Each fork of a 1,500 kg stacker hangs on two of these, so 800 are needed a year. Lengths count back from the rear faces of the carriage's two crossbars, heights from the floor with the forks down. The crossbars span 151 to 271 and 432 to 552 mm; a face plate for the pallet lies against the piece at 69 mm. The fork's 8 mm deck starts at 103 mm, with its top at 90 mm high; between the two pieces it runs on to the datum. Its sides are bent down, with an inside radius of 12 that starts 3 mm within each piece's outer face. Under the deck lies a leg 86 mm wide, which the two pieces straddle 106 mm apart; from 625 mm on the leg widens to 120. A fixed tie, 30 to 50 mm high, ends 5 mm in front of the datum. The lifting mast's low tie, 100 to 125 mm high with the forks down, passes the pieces 25 mm in front of the datum. The payload's centre is at 675 mm, and each piece carries 3.7 kN of it.

The worst bending is where the fork turns up into the carriage, so shank, heel and stiffener are cut as one piece, with no weld across that corner. It is 20 mm S355 plate, laser-cut.

The shank is 69 mm deep, which is all the room between crossbars and face plate. With 3.7 kN on a 640 mm arm it sees 148 MPa in bending. The heel is 70 mm deep, from the deck's top level down to 20 mm above the floor, and its inside corner has a radius of 30. The peak there is estimated just under 200 MPa and is still to be tested.

The heel's front edge slopes back toward the floor, to pass the fixed tie. Under the deck the rib tapers to about 22 mm, as the bending falls. It ends at 615 mm, before the leg widens. A 0.4 mm gap under the deck lets the weld reach the root, and just clears the deck's bend, which lies 0.38 mm lower at the piece's outer face.

The part in FreeCAD (millimetres):

```python
"""Fork rib. Shank, heel and stiffener in one; two carry each blade. The heel is deepened and its inside corner is round, to keep its peak under 200 MPa at the rated load, which is an estimate still to be tested. The crossbars' rear faces are at y = 345, and the floor is at z = 0"""

import math

import FreeCAD as App
import Part
from FreeCAD import Vector

STROKE = 800
INNER_Z = 100
INNER_L = 1265
INNER_TOP = INNER_Z + INNER_L
LOW_TIE_Z = INNER_Z
LOW_TIE_H = 25
RUN_UNDER, RUN_OVER = 6, 13  # the carriage's room to the lifting mast's low tie and top tie, at the two ends of the lift
ROLLER_PLATE_Z = LOW_TIE_Z + LOW_TIE_H + RUN_UNDER  # the feet of the carriage's side plates, which would meet the low tie first
CARRIAGE_Z = ROLLER_PLATE_Z + 20
CARRIAGE_TOP = INNER_TOP - STROKE - RUN_OVER
BAR_Y = 325
BAR_T = 20
HEEL_Y = 420
FACE_T = 6
FORK_T = 8
FORK_TOP = 90
HEEL_R = 30
HEEL_LOW = 20
BLADE_Y = 448
ROOT_GAP = 0.4
RIB_T = 20
RIB_END = 960


def outline(corners, x):
    """A flat outline at x through corners (y, z), or (y, z, radius) where they are rounded."""
    points = [Vector(x, c[0], c[1]) for c in corners]
    bends = []
    for i, corner in enumerate(corners):
        p = points[i]
        if len(corner) == 2:
            bends.append((p,))
            continue
        radius = corner[2]
        back = (points[i - 1] - p).normalize()
        ahead = (points[(i + 1) % len(points)] - p).normalize()
        half = back.getAngle(ahead) / 2
        reach = radius / math.tan(half)
        middle = (back + ahead).normalize() * (radius / math.sin(half) - radius)
        bends.append((p + back * reach, p + middle, p + ahead * reach))

    edges = []
    for i, bend in enumerate(bends):
        edges.append(Part.LineSegment(bends[i - 1][-1], bend[0]).toShape())
        if len(bend) == 3:
            edges.append(Part.Arc(*bend).toShape())
    return Part.Face(Part.Wire(edges))


BAR_BACK = BAR_Y + BAR_T
FACE_Y = HEEL_Y - FACE_T
FORK_UNDER = FORK_TOP - FORK_T

heel = [(BAR_BACK, CARRIAGE_Z), (BAR_Y, CARRIAGE_Z), (BAR_Y, FORK_TOP + 10, 30), (BAR_Y + 35, HEEL_LOW, 30), (520, HEEL_LOW, 200)]
top = [(RIB_END, FORK_UNDER - ROOT_GAP), (BLADE_Y, FORK_UNDER - ROOT_GAP), (BLADE_Y, FORK_TOP), (FACE_Y, FORK_TOP, HEEL_R), (FACE_Y, CARRIAGE_TOP), (BAR_BACK, CARRIAGE_TOP)]

result = outline([*heel, (RIB_END, FORK_UNDER - 22, 5), *top], -RIB_T / 2).extrude(Vector(RIB_T, 0, 0))
Part.show(result)
```
